This part closes the underside of a worm gear housing and centres the lower bearing of its lead screw. Datum: screw axis, z = 0 on the steel plate below; mm.
- Bearing 35 x 11, standing on the plate. Its thrust, 3,200 N at peak, must go straight into the plate.
- Radial load on the bearing: about 200 N.
- Housing underside at z = 13, with a 35 bore. Its outline runs from x = -20 to 24 and y = -33.5 to 21; the corner at (24, 21) is rounded to radius 24, to clear a tube.
- Housing threads: M4 at (-14, -28.5), (15, -27), (-15.5, 16.5). Screws come up through the plate.
- A brake spring, 24.7 across, is coiled about the axis. Its leg runs outward with its underside at z = 15.2 and must not drop.
- Greased inside, dry indoors. 800 a year.

Thrust must bypass the lid, so the bearing seat is open below and exactly 11 mm deep. The outer ring stands on the steel plate, and the lid only keeps it central. That leaves 200 N of radial load, which 6061 carries easily even where the wall beside the seat is 2.5 mm.

The body fills the 13 mm between plate and housing and repeats the housing's outline, rounded corner included.

A 2 mm spigot, 34.96 mm across, centres the lid in the 35 mm bore. Bearing and gear therefore share an axis without relying on the screws. The spigot ends at z = 15, 0.2 mm under the spring's leg, and stops it from dropping. The 29 mm opening leaves a 3 mm lip over the bearing's outer ring.

Three 4.5 mm holes pass the screws. The lid is milled from bar in two set-ups, one for each side; 800 a year don't justify a casting tool.

The model, in CadQuery:

```python
"""Gear lid. Here z = 0 is the worm's axis, 46 mm above the plate."""

import cadquery as cq

CASE_BACK = -20
CASE_FRONT = 24
CASE_SIDE = -33.5
CASE_R = 21
CASE_BOTTOM = -33
WHEEL_ROOM = 35
BEARING_LIP = 29
LID_T = 13
LID_SPIGOT = 2
LID_BOTTOM = CASE_BOTTOM - LID_T
LID_SCREWS = [(-14, -28.5), (15, -27), (-15.5, 16.5)]
SCREW_BEARING = {"number": 6202, "bore": 15, "outside": 35, "width": 11}
THRUST_Z = LID_BOTTOM + SCREW_BEARING["width"]
CLEARANCE = {2: 2.4, 2.5: 2.7, 3: 3.4, 4: 4.5, 5: 5.5, 6: 6.6, 8: 9, 10: 11}
PILOT_PLAY = 0.04

top, seat = CASE_BOTTOM + LID_SPIGOT, SCREW_BEARING["outside"] / 2

piece = (
    cq.Workplane("XY", origin=(CASE_BACK, CASE_SIDE, LID_BOTTOM))
    .box(CASE_FRONT - CASE_BACK, CASE_R - CASE_SIDE, LID_T, centered=False)
    .edges("|Z and (<X or <Y)")
    .fillet(2)
    .edges("|Z and >X and >Y")
    .fillet(CASE_FRONT)
)

spigot = (
    cq.Workplane("XY", origin=(0, 0, CASE_BOTTOM))
    .circle((WHEEL_ROOM - PILOT_PLAY) / 2)
    .extrude(LID_SPIGOT)
    .faces(">Z")
    .edges()
    .chamfer(0.4)
)

room = (
    cq.Workplane("XZ")
    .polyline([
        (0, LID_BOTTOM),
        (seat + 0.4, LID_BOTTOM),
        (seat, LID_BOTTOM + 0.4),
        (seat, THRUST_Z),
        (BEARING_LIP / 2, THRUST_Z),
        (BEARING_LIP / 2, top),
        (0, top),
    ])
    .close()
    .revolve(360, (0, 0, 0), (0, 1, 0))
)

screws = (
    cq.Workplane("XY", origin=(0, 0, LID_BOTTOM))
    .pushPoints(LID_SCREWS)
    .circle(CLEARANCE[4] / 2)
    .extrude(LID_T)
)

result = piece.union(spigot).cut(room).cut(screws)
```
